Coolant must be kept from the front bearing of a 60,000 rpm spindle by a turning ring that works with about 28 L/min of outflowing air and touches nothing fixed. It sits on a 12 mm ground journal, clamped with 1 kN between a 14.5 mm shaft collar (the datum) and the bearing's inner ring, 14.9 mm across, whose face is 6.5 mm behind. Around it the fixed cap is bored 15 mm up to 0.5 mm ahead of the datum and 18.5 mm from there to the bearing; the air enters through slots in the cap's last 2.8 mm. The rotor's whole allowance for unbalance is 0.05 g mm, and 3,000 rings are needed a year.

The ring must seal without rubbing, so its rim runs 0.25 mm inside the cap: 18 mm in an 18.5 mm bore. The air leaves through that 14.3 mm² gap at about 33 m/s. The rim is larger than the cap's 15 mm front bore, so coolant coming in has to turn outward round it. A 1 mm groove, 16.5 mm at its floor, breaks up the rim.

The rim is only 4 mm long. Behind it the ring drops to 14.5 mm, which gives the air from the slots a space to spread in and bears on the inner ring alone.

It is turned from stainless 420, hardened, and ground on both faces, because they set the bearing square. The bore is honed to 0.004 mm of play. The 5 g ring can then shift by 0.002 mm, which is 0.01 g mm, a fifth of the allowance.

CAD program (build123d, mm):

```python
"""Labyrinth ring."""

from math import hypot
from build123d import *

BODY_D = 30
EDGE = 0.2
JOURNAL = 12
BEARING_X = 29.5
INNER_LAND, OUTER_LAND = 14.5, 18.5  # what bears on the front rings
SPACER_BORE = JOURNAL + 0.004
LABYRINTH_X = 23
RADIAL_GAP = 0.25
LABYRINTH_L, SLINGER_D = BEARING_X - LABYRINTH_X, OUTER_LAND - 2 * RADIAL_GAP
SLINGER_L, SLINGER_GROOVE = 4, (16.5, 1.5, 1)
LABYRINTH = ([(SLINGER_D, 0, EDGE), (SLINGER_D, SLINGER_L, EDGE), (INNER_LAND, SLINGER_L), (INNER_LAND, LABYRINTH_L, 0.1)],
             [(SPACER_BORE, 0, 0.1), (SPACER_BORE, LABYRINTH_L, 0.1)])


def chamfered(section):
    """The outside and the inside of a section, with two points in place of each chamfered corner."""
    outside, inside = section
    loop, corners = outside + inside[::-1], []
    for k, (d, z, *size) in enumerate(loop):
        legs = [(p[0] - d, p[1] - z) for p in (loop[k - 1], loop[(k + 1) % len(loop)])]
        corners.append([(d + c * u / hypot(u / 2, w), z + c * w / hypot(u / 2, w)) for c in size for u, w in legs] or [(d, z)])
    return sum(corners[:len(outside)], []), sum(corners[len(outside):], [])[::-1]


def half_section(section):
    outside, inside = chamfered(section)
    with BuildSketch(Plane.XZ) as sketch:
        Polygon(*[(d / 2, z) for d, z in outside + inside[::-1]], align=None)
    return sketch.sketch


def ring(outside, bore, z, width, mode=Mode.ADD):
    with BuildSketch(Plane.XY.offset(z)) as sketch:
        Circle(outside / 2)
        Circle(bore / 2, mode=Mode.SUBTRACT)
    extrude(sketch.sketch, width, mode=mode)


def groove(d, z, width):
    ring(2 * BODY_D, d, z, width, Mode.SUBTRACT)


with BuildPart() as labyrinth:
    revolve(half_section(LABYRINTH), Axis.Z)
    groove(*SLINGER_GROOVE)

result = labyrinth.part
```
